Four planet gears drive this carrier, which turns in a robot joint's output bearing and passes on up to 50 Nm, or 772 N a planet pin. Heights are from the bearing's seat, positive toward the output. The bearing's inner ring has a 50 bore and is 8 wide. An output flange clamps it from the front; it has a 13.97 pilot, and M3 screws at radius 21, at 0°, 90°, 180° and 270°. The 6 mm pins stand at radius 16.2, at 45° to those screws, with 7.6 collars that seat at 0. They run on into the flange, are pressed in there too, and drive it. Planets 22.44 across need the space from -12.5 to -1.5, inside ring gear teeth on a 52.8 bore, which end at -2. A rear plate closes the cage at -12.5, with M3 screws in line with the flange's. A 16 × 5 ball bearing for the rotor sits from -1 to 4. The gears must be greasable with the flange off. Yearly need: 500.

7075 gives strong threads and press seats at low mass. The seats are turned, the cage is milled, and the pin holes are reamed to 5.98 for a press fit. The flange's pin sockets are reamed through these holes, and the two parts are marked and stay a pair.

- **Posts.** The cage is 51 across, which clears the ring gear by 0.9 a side. Planet pockets of 23.6 leave 0.58 round the tips. Four posts remain between them, with 1.6 of metal between each M3 thread and the nearest pocket. The pockets' mouths are 20 wide, which blunts the posts' edges.
- **Journal.** It ends at 7.6, 0.4 short of the inner ring's face, so the flange clamps the ring and not the carrier.
- **Land.** A raised ring, 18 across, stands round the pilot bore at 7.93 ± 0.02. The flange's middle comes to rest on it when the screws are drawn, and so can't dish further.
- **Grease.** Four 6 mm holes at radius 12.5 lead from the front to the gears.

CAD program (CadQuery, mm):

```python
"""Carrier. Here z runs from the actuator's rear face toward the output; the bearing's seat, 0 in the brief, is at z = 41."""

import math
import cadquery as cq

POST_R = 21
EDGE, LEAD_IN = 0.3, 0.5
PRESS = 0.02
BEARING_PRESS = 0.01
SHAFT_PLAY = 0.01
M3 = 3
MODULE = 0.6
SUN_TEETH = 18
PLANET_TEETH = 36
PLANETS, PLANET_START = 4, 45
PLANET_R = MODULE * (SUN_TEETH + PLANET_TEETH) / 2
Z_GEARS = 28.5
Z_CARRIER = 39.5
PIN_D = 6
COLLAR_BORE_D = 8
Z_COLLAR_SEAT = 41
ROLLER_ID = 50
ROLLER_W = 8
Z_ROLLER = 41
Z_ROLLER_TOP = Z_ROLLER + ROLLER_W
CLAMP_GAP = 0.4  # the journal's end stays clear of the flange, also with an inner ring that is 0.12 narrow
Z_JOURNAL = Z_ROLLER_TOP - CLAMP_GAP
PILOT_OD = 16
PILOT_W = 5
Z_PILOT = 40
CARRIER_SHOULDER_D, CAGE_D, CAGE_BORE_D, PLANET_ROOM_D, PLANET_MOUTH_W = 54, 51, 35, 23.6, 20
FLANGE_PILOT_D = 14
POST_THREAD = 8
CARRIER_LAND_D = 18
LAND_GAP = 0.07
Z_CARRIER_LAND = Z_ROLLER_TOP - LAND_GAP
GREASE_HOLE_D, GREASE_HOLE_R = 6, 12.5


def corner_points(section, k):
    """Corner k of a section (radius, level, chamfer): one point, or both ends of its chamfer."""
    r, z, *cut = section[k % len(section)]
    if not cut:
        return [(r, z)]
    neighbours = section[(k - 1) % len(section)], section[(k + 1) % len(section)]
    shares = [cut[0] / math.dist((r, z), n[:2]) for n in neighbours]
    return [(r + (n[0] - r) * f, z + (n[1] - z) * f) for n, f in zip(neighbours, shares)]


def half_section(section):
    points = [p for k in range(len(section)) for p in corner_points(section, k)]
    return cq.Workplane("XZ").polyline(points).close()


def level(z, normal=1):
    return cq.Workplane(cq.Plane(origin=(0, 0, z), xDir=(1, 0, 0), normal=(0, 0, normal)))


CARRIER_SECTION = [
    (CAGE_BORE_D / 2, Z_GEARS), (CAGE_D / 2, Z_GEARS, EDGE), (CAGE_D / 2, Z_CARRIER), (CARRIER_SHOULDER_D / 2, Z_CARRIER, EDGE),
    (CARRIER_SHOULDER_D / 2, Z_ROLLER), ((ROLLER_ID - SHAFT_PLAY) / 2, Z_ROLLER), ((ROLLER_ID - SHAFT_PLAY) / 2, Z_JOURNAL, LEAD_IN),
    (CARRIER_LAND_D / 2, Z_JOURNAL), (CARRIER_LAND_D / 2, Z_CARRIER_LAND), (FLANGE_PILOT_D / 2, Z_CARRIER_LAND, EDGE),
    (FLANGE_PILOT_D / 2, Z_PILOT + PILOT_W), ((PILOT_OD - BEARING_PRESS) / 2, Z_PILOT + PILOT_W),
    ((PILOT_OD - BEARING_PRESS) / 2, Z_CARRIER, EDGE), (CAGE_BORE_D / 2, Z_CARRIER)]

planet_rooms = (
    cq.Sketch()
    .parray(PLANET_R, PLANET_START, 360, PLANETS)
    .circle(PLANET_ROOM_D / 2)
    .reset()
    .parray(PLANET_R + PLANET_ROOM_D / 4, PLANET_START, 360, PLANETS)
    .rect(PLANET_ROOM_D / 2, PLANET_MOUTH_W)  # blunts the posts' edges
    .reset()
    .clean()
)

carrier = (
    half_section(CARRIER_SECTION)
    .revolve(360, (0, 0, 0), (0, 1, 0))
    # four posts stay between the planets
    .copyWorkplane(level(Z_GEARS))
    .placeSketch(planet_rooms)
    .cutBlind(Z_CARRIER - Z_GEARS)
    # seats of the pins' collars
    .copyWorkplane(level(Z_CARRIER))
    .polarArray(PLANET_R, PLANET_START, 360, PLANETS)
    .circle(COLLAR_BORE_D / 2)
    .cutBlind(Z_COLLAR_SEAT - Z_CARRIER)
    .copyWorkplane(level(Z_COLLAR_SEAT, normal=-1))
    .polarArray(PLANET_R, PLANET_START, 360, PLANETS)
    .cskHole(PIN_D - PRESS, PIN_D + 2 * EDGE, 90)
    # the gears are greased through these while the flange is off
    .copyWorkplane(level(Z_JOURNAL))
    .polarArray(GREASE_HOLE_R, 0, 360, PLANETS)
    .hole(GREASE_HOLE_D, Z_JOURNAL - Z_CARRIER)
    .copyWorkplane(level(Z_JOURNAL))
    .polarArray(POST_R, 0, 360, PLANETS)
    .hole(M3, POST_THREAD)
    .copyWorkplane(level(Z_GEARS))
    .polarArray(POST_R, 0, 360, PLANETS)
    .circle(M3 / 2)
    .cutBlind(POST_THREAD)
)

result = carrier
```
